Eleven clear polystyrene layers, stacked 52.5 mm thick and 121 mm wide, end in one open face. This part seals that face and passes medium to a neck piece. Datum: middle of the face, y across the layers toward the shelf side.

- Ports: ten rows of six, each 16.5 × 2.4 mm, 19.7 mm apart. The first row is at y = 20.75, the others follow every 4.876 mm toward −y.
- Seams between layers run midway between rows, the first at y = 23.19. Each must be sealed, or medium leaks into the air gaps.
- Tongues 1 mm wide and 0.6 mm high stand on each layer at x = ±59.8, with 2 mm between those of adjoining layers.
- The neck piece has a 122 × 50.5 mm skirt with a 1.5 mm wall, centred at y = −0.98, welded along mid-wall on a rib 0.8 mm wide and 1.2 mm high, of which 0.4 mm melts.
- Stay clear of the shelf at y = 26.2.
- Medium at 4 to 37 °C, 0.06 bar with threefold margin; no glue, no particles.
- Yearly need: 500,000.

Sixty ports and ten seams call for one continuous weld pattern. The part is a flat plate, injection moulded in the same clear polystyrene as the stack, so infrared light can pass through it to an absorber printed on its ribs.

A 1.6 mm rib lies astride each seam, and the ribs join into a closed frame round every row of ports. They are 1.2 mm high: 0.4 mm melts and the remaining 0.8 mm leaves room for flash. The grid is 118.2 mm wide and fits between the tongues with 0.2 mm of play. Only the middle rib runs on between two pairs of tongues, so errors in layer height add up over half the stack, not all of it.

The plate itself is 1.4 mm thick. On the far side a field raised 0.4 mm locates the neck piece and keeps the flash of its weld from the slots. The slots are drafted 1° for the core's blades. The plate's edge stops 0.5 mm short of the shelf.

The model, in CadQuery:

```python
"""Port plate. z = 0 is the stack's face once the ribs have melted, and +z points to the neck piece.
Before welding the ribs' tips, at z = -0.4, rest on that face."""

import cadquery as cq

LAYERS = 10
WIDTH = 121
DRAFT = 1
FILM, CHAMBER, PLATE, GAP = 0.076, 3, 1.3, 0.5  # one layer from its floor upward
OUTER_PLATE = 2  # of the first and the last layer, the two that have pressure on one side only
PITCH = FILM + CHAMBER + PLATE + GAP
FOOT = 0.5
DEPTH = FOOT + GAP + LAYERS * PITCH - PLATE + 2 * OUTER_PLATE
PORTS, PORT_PITCH, PORT_W = 6, 19.7, 16.5
PORT_H = 2.4
PORT_R = 0.8
PORT_Z = (PITCH - FILM) / 2
MELT, TRAP = 0.4, 0.8  # the ribs are drawn whole, as the pieces meet
GRID_W, SEAM_RIB, EDGE_RIB, SKIRT_RIB = 118.2, 1.6, 1.2, 0.8
KEY_PLAY = 0.2
FIELD_H = 0.4
FLANGE_W, FLANGE_D, FLANGE_T, EDGE_R = 122, DEPTH - FOOT, 2.2, 0.6  # the flange stops short of the shelf
WALL = 1.5
SKIRT_D = 50.5
SKIRT_Y = (SKIRT_D - DEPTH) / 2


def layer_y(n):
    """The y of the shelf-side rim of the layer that has port row n; row 0 is the nearest to the shelf."""
    return DEPTH / 2 - FOOT - OUTER_PLATE - GAP - FILM - n * PITCH


def rounded_rect(width, height, radius):
    return cq.Sketch().rect(width, height).vertices().fillet(radius)


def skirt_plan(inset):
    return rounded_rect(FLANGE_W - 2 * inset, SKIRT_D - 2 * inset, EDGE_R)


def slots():
    """A slot through the port plate over each port."""
    slot = (
        cq.Workplane("XY", origin=(0, 0, TRAP))
        .placeSketch(rounded_rect(PORT_W, PORT_H, PORT_R))
        .extrude(FLANGE_T + FIELD_H - TRAP, taper=DRAFT)
        .val()
    )
    ports = [
        ((i - (PORTS - 1) / 2) * PORT_PITCH, layer_y(n) - PORT_Z)
        for n in range(LAYERS)
        for i in range(PORTS)
    ]
    return cq.Workplane("XY").pushPoints(ports).eachpoint(lambda loc: slot.moved(loc))


plate = (
    cq.Workplane("XY", origin=(0, -FOOT / 2, TRAP))
    .placeSketch(rounded_rect(FLANGE_W, FLANGE_D, EDGE_R))
    .extrude(FLANGE_T - TRAP)
)
# The neck piece's weld rib goes round the raised field, which keeps its flash from the slots
field = (
    cq.Workplane("XY", origin=(0, SKIRT_Y, FLANGE_T))
    .placeSketch(skirt_plan((WALL + SKIRT_RIB) / 2 + KEY_PLAY))
    .extrude(FIELD_H)
)
plate = plate.union(field).cut(slots())

# Weld grid: a rib astride each seam of the stack, and a closed frame round each row of ports.
# The middle rib runs on between two pairs of tongues, so the layers' heights add up over half the stack only
grid_d = LAYERS * PITCH + EDGE_RIB
grid_y = layer_y(0) + (FILM + SEAM_RIB) / 2 - grid_d / 2
grid = cq.Workplane("XY", origin=(0, grid_y, -MELT)).rect(GRID_W, grid_d).extrude(TRAP + MELT)
middle_rib = (
    cq.Workplane("XY", origin=(0, layer_y(LAYERS // 2) + FILM / 2, -MELT))
    .rect(WIDTH, SEAM_RIB)
    .extrude(TRAP + MELT)
)
window = (
    cq.Workplane("XY", origin=(0, 0, -MELT))
    .placeSketch(rounded_rect(GRID_W - 2 * EDGE_RIB, PITCH - SEAM_RIB, PORT_R))
    .extrude(TRAP + MELT)
    .val()
)
windows = (
    cq.Workplane("XY")
    .pushPoints([(0, layer_y(n) - PORT_Z) for n in range(LAYERS)])
    .eachpoint(lambda loc: window.moved(loc))
)
grid = grid.union(middle_rib).cut(windows)

result = plate.union(grid)
```
